When a field rover tips over, the ends of its depth camera can hit the ground. Each end needs a guard, and the same piece should fit both.
- Camera: 124 wide, 29 high, 26 deep, with fully rounded ends. All its glass is in the front face.
- It is held from behind by two M4 screws, 47.5 mm either side of its middle, with threads 5.5 mm deep.
- The screws are 10 mm long and come through a flat flange 4.5 mm thick, 117 wide and 26 high, centred behind the camera.
- A cable plug leaves the camera's lower edge between 18 and 32 mm from the middle, on one side.
- The guard may not stand in front of the glass, and no further screws can go into the camera.
- Dry sand, sun and knocks.
- Four guards a year.

With no screws of its own, the guard has to be held by the camera's. A 1.5 mm tab with a 4.5 mm hole lies between flange and camera, and the M4 screw clamps it. Flange and tab take 6 mm of the 10 mm screw, which leaves 4 mm in the camera's 5.5 mm thread.

The cup is a PETG print, made on its back with the pocket open upward. The pocket follows the camera's rounded end with 0.2 mm of play. Outside it is a box 35 mm high, so 2.8 mm of plastic surrounds the camera at its end, top and bottom, less only at the chamfered rims.

It is 26 mm deep, but the camera stands on the tab, so the glass ends 1.5 mm ahead of the rim and sees past it. The cup starts 49 mm from the middle and the tab 42 mm, both clear of the plug. It is symmetrical top to bottom, so turning it half round serves the other end.

CAD program (build123d, mm):

```python
"""Camera cup. Guards one end of the camera; its tab is clamped under the camera's screw."""

from build123d import *

CLEAR = {2: 2.4, 2.5: 2.9, 3: 3.4, 4: 4.5, 5: 5.5}  # clearance holes
SLIP = 0.2  # play all round the camera
CAMERA, CAMERA_SCREWS = (124, 29, 26), 95  # RealSense D455 pattern, M4
CUP_FROM, CUP_TO, CUP_HEIGHT, CUP_DEPTH, CUP_BACK = 49, 65, 35, 26, 1.5
STANDING = (Align.CENTER, Align.CENTER, Align.MIN)
CUT = Mode.SUBTRACT


def block(xs, ys, zs, mode=Mode.ADD):
    """A box between two values on each axis."""
    with Locations(tuple(sum(pair) / 2 for pair in (xs, ys, zs))):
        Box(*(abs(b - a) for a, b in (xs, ys, zs)), mode=mode)


def post(d, z0, z1, at=((0, 0),), mode=Mode.ADD):
    """An upright cylinder from z0 to z1 at each point."""
    with Locations(*[(x, y, z0) for x, y in at]):
        Cylinder(d / 2, z1 - z0, align=STANDING, mode=mode)


with BuildPart() as cup:
    block((CUP_FROM, CUP_TO), (-CUP_HEIGHT / 2, CUP_HEIGHT / 2), (0, CUP_DEPTH))
    fillet(cup.edges().filter_by(Axis.Z).group_by(Axis.X)[-1], 4)
    chamfer(cup.faces().sort_by(Axis.Z)[-1].edges().filter_by(lambda e: e.center().X > CUP_FROM + 1), 1)
    chamfer(cup.faces().sort_by(Axis.Z)[0].edges().filter_by(lambda e: e.center().X > CUP_FROM + 1), 1.5)
    with BuildSketch(Plane.XY.offset(CUP_BACK)):
        SlotOverall(CAMERA[0] + 2 * SLIP, CAMERA[1] + 2 * SLIP)
    extrude(amount=CUP_DEPTH, mode=CUT)
    with BuildSketch():
        with Locations((CUP_FROM, 0)):
            RectangleRounded(14, 16, 3)
    extrude(amount=CUP_BACK)
    post(CLEAR[4], 0, CUP_BACK, [(CAMERA_SCREWS / 2, 0)], CUT)

result = cup.part
```
